A tall radiator at the end of a generator skid needs bracing near its head against the jolts of road transport, with one brace on each side. Each runs between two M10 threaded faces in one upright plane, the upper 1,890 mm above the lower and 445 mm nearer the radiator, and carries up to 5.5 kN in push or pull. A 6 mm wire bundle must be tied along it, and a 14 mm hose about 1,550 mm up from the lower bolt; it works in warm, damp air, and 200 are needed a year.

The two bolts are √(1,890² + 445²) = 1,942 mm apart, so a push of 5.5 kN makes this a buckling problem. A flat strip would fold. A channel 64 wide with 28 mm flanges in 3.04 mm steel has about 24,700 mm⁴ about its weak axis and buckles at π² × 210,000 × 24,700 / 1,942² = 13.6 kN, some two and a half times the load.

The web lies flat on both threaded faces, with 11 mm holes 22 from each end. Twelve pairs of tie slots run up its middle, one of them at 1,550 for the hose, so wires need no clips. Holes, slots and outline are laser cut together, then two folds finish the part before painting.

The model, in build123d:

```python
"""Radiator stay.

Drawn upright: the lower bolt's axis meets the seating face of the web at the origin, and z runs along the stay
to the upper bolt. In place it leans 13 degrees toward the radiator. STAY_FOOT and STAY_HEAD are the bolts' places
on the generator, with x from the radiator end of its house and z from the floor.
"""

from build123d import *

SKIN = 2.28
SHEET = 3.04
STRAP = 4.76
PLATE = 6.35
CLEAT = 7.94
PAD = 12.7
BEND_RADIUS = {SKIN: 3.2, SHEET: 3.2, STRAP: 5, PLATE: 8, CLEAT: 12, PAD: 22}  # inside, as air bending leaves it
RELIEF, CORNER_GAP = 1.5, 0.5  # a relief reaches past its bend; flanges stop short of each other at a corner
CLEAR = {4: 4.5, 5: 5.5, 6: 6.6, 8: 9, 10: 11, 12: 13.5, 16: 17.5, 20: 22}
NEAR, FAR = SIDES = (-1, 1)
X, Y, Z = Vector(1, 0, 0), Vector(0, 1, 0), Vector(0, 0, 1)
WAY = {"X": X, "Y": Y, "Z": Z}
CUT = Mode.SUBTRACT
SLOT, SLOT_PITCH = (98, 14), (111, 25.4)
RADIATOR_X = 235
TIE_SLOT = (20, 6)
TIE_SPAN = 22
RADIATOR_SIDE = 350
STAY_LUG, STAY_W = 90, 64
STAY_TIES, STAY_HOSE_TIE = (*range(160, 1421, 140), 1700), 1550
STAY_FOOT, STAY_HEAD = Vector(900, 0, 150), Vector(RADIATOR_X + (RADIATOR_SIDE + STAY_LUG) / 2, 0, 2040)
STAY = STAY_HEAD - STAY_FOOT
STAY_BOLTS = [(0, SHEET, z) for z in (0, STAY.length)]


def spot(axis, u, v, w):
    """A point w along an axis, and u, v on the other two in the order x, y, z."""
    return Vector(*{"X": (w, u, v), "Y": (u, w, v), "Z": (u, v, w)}[axis])


def outline(corners):
    """A sketch through corners (u, v), or (u, v, radius) where rounded."""
    with BuildSketch() as shape:
        Polygon(*[c[:2] for c in corners], align=None)
        for u, v, *radius in corners:
            if radius:
                fillet(shape.vertices().sort_by_distance((u, v, 0))[0], radius[0])
    return shape.sketch


def folded(path, t, radius=None):
    """The section of bent sheet. The path runs along one face, with the metal on its left."""
    points = [Vector(*p) for p in path]
    runs = [(b - a).normalized() for a, b in zip(points, points[1:])]
    face, back = [], []
    for p, before, after in zip(points, [runs[0], *runs], [*runs, runs[-1]]):
        q = p + Z.cross(before + after) * (t / (1 + before.dot(after)))
        turn, r = before.cross(after).Z, radius or BEND_RADIUS[t]
        radii = ((), ()) if abs(turn) < 1e-6 else ((r + t,), (r,)) if turn > 0 else ((r,), (r + t,))
        face.append((p.X, p.Y, *radii[0]))
        back.append((q.X, q.Y, *radii[1]))
    return outline(face + back[::-1])


def slot_field(centres, columns, rows, size=SLOT, pitch=SLOT_PITCH):
    with BuildSketch() as slot:
        SlotOverall(*size)
    return Sketch([Pos(centre) * place * slot.face() for centre in centres for place in GridLocations(*pitch, columns, rows).local_locations])


def prism(sketch, axis, start, end, mode=Mode.ADD, at=Location()):
    """A sketch extruded along an axis, from start to end."""
    plane = {"X": Plane.YZ.offset(start), "Y": Plane.XZ.offset(-start), "Z": Plane.XY.offset(start)}[axis]
    add([at * Solid.extrude(plane * face, WAY[axis] * (end - start)) for face in sketch.faces()], mode=mode)


def block(xs, ys, zs, mode=Mode.ADD, at=Location()):
    spans = [sorted(s) for s in (xs, ys, zs)]
    add(at * Solid.make_box(*[b - a for a, b in spans], Plane(origin=tuple(a for a, _ in spans))), mode=mode)


def bosses(points, way, diameter, length, mode=Mode.ADD):
    add([Solid.make_cylinder(diameter / 2, length, Plane(origin=Vector(p), z_dir=way)) for p in points], mode=mode)


def drill(points, way, diameter, reach=10):
    """Holes through all that lies within reach of each point."""
    bosses([Vector(p) - way * reach for p in points], way, diameter, 2 * reach, CUT)


def flange(start, end, out, up, t, depth, lip=0):
    """An edge flange along the outer corner from start to end. A lip turns in, or out if negative."""
    start, end = Vector(start), Vector(end)
    top = depth - t if lip < 0 else depth
    path = [(-BEND_RADIUS[t] - t - 1, 0), (0, 0), (0, top)] + ([(-lip, top)] if lip else [])
    section = Plane(origin=start, x_dir=out, z_dir=out.cross(up)) * folded(path, t)
    extrude(section, amount=(end - start).length, dir=(end - start).normalized())


def tray(axis, at, sense, us, vs, t, sides=(0, 0), ends=(0, 0), lip=0):
    """A sheet with its outer face at 'at' and flanges toward sense; sides bound u and carry the lip, ends bound v."""
    bend = BEND_RADIUS[t] + t
    u0, u1 = us[0] + bend * bool(sides[0]), us[1] - bend * bool(sides[1])
    v0, v1 = vs[0] + bend * bool(ends[0]), vs[1] - bend * bool(ends[1])
    block(*zip(spot(axis, u0, v0, at), spot(axis, u1, v1, at + sense * t)))
    for s, u, v, side, end in zip(SIDES, us, vs, sides, ends):
        if side:
            flange(spot(axis, u, v0, at), spot(axis, u, v1, at), spot(axis, s, 0, 0), WAY[axis] * sense, t, side, lip)
        if end:
            flange(spot(axis, u0, v, at), spot(axis, u1, v, at), spot(axis, 0, s, 0), WAY[axis] * sense, t, end)
    for a, u, side in zip(SIDES, us, sides):  # above a square relief both flanges run on to close the corner
        for b, v, end in zip(SIDES, vs, ends):
            if side and end:
                root, tip = at + sense * (bend + RELIEF), t + CORNER_GAP
                block(*zip(spot(axis, u, v - b * bend, root), spot(axis, u - a * t, v - b * tip, at + sense * (side - (bend + RELIEF) * bool(lip)))))
                block(*zip(spot(axis, u - a * bend, v, root), spot(axis, u - a * tip, v - b * t, at + sense * end)))


def about(middle, size):
    return middle - size / 2, middle + size / 2


def tie_slots(centres, turn=90):
    """A pair of slots astride each centre, for a bundle that runs along v, or unturned along u."""
    return Sketch([Pos(centre) * Rot(0, 0, turn) * face for centre in centres for face in slot_field([(0, 0)], 1, 2, TIE_SLOT, (0, TIE_SPAN)).faces()])


with BuildPart() as stay:
    tray("Y", 0, 1, about(0, STAY_W), (-22, STAY.length + 22), SHEET, (28, 28))
    drill(STAY_BOLTS, Y, CLEAR[10])
    prism(tie_slots([(0, z) for z in (*STAY_TIES, STAY_HOSE_TIE)]), "Y", 0, SHEET, CUT)

result = stay.part
```
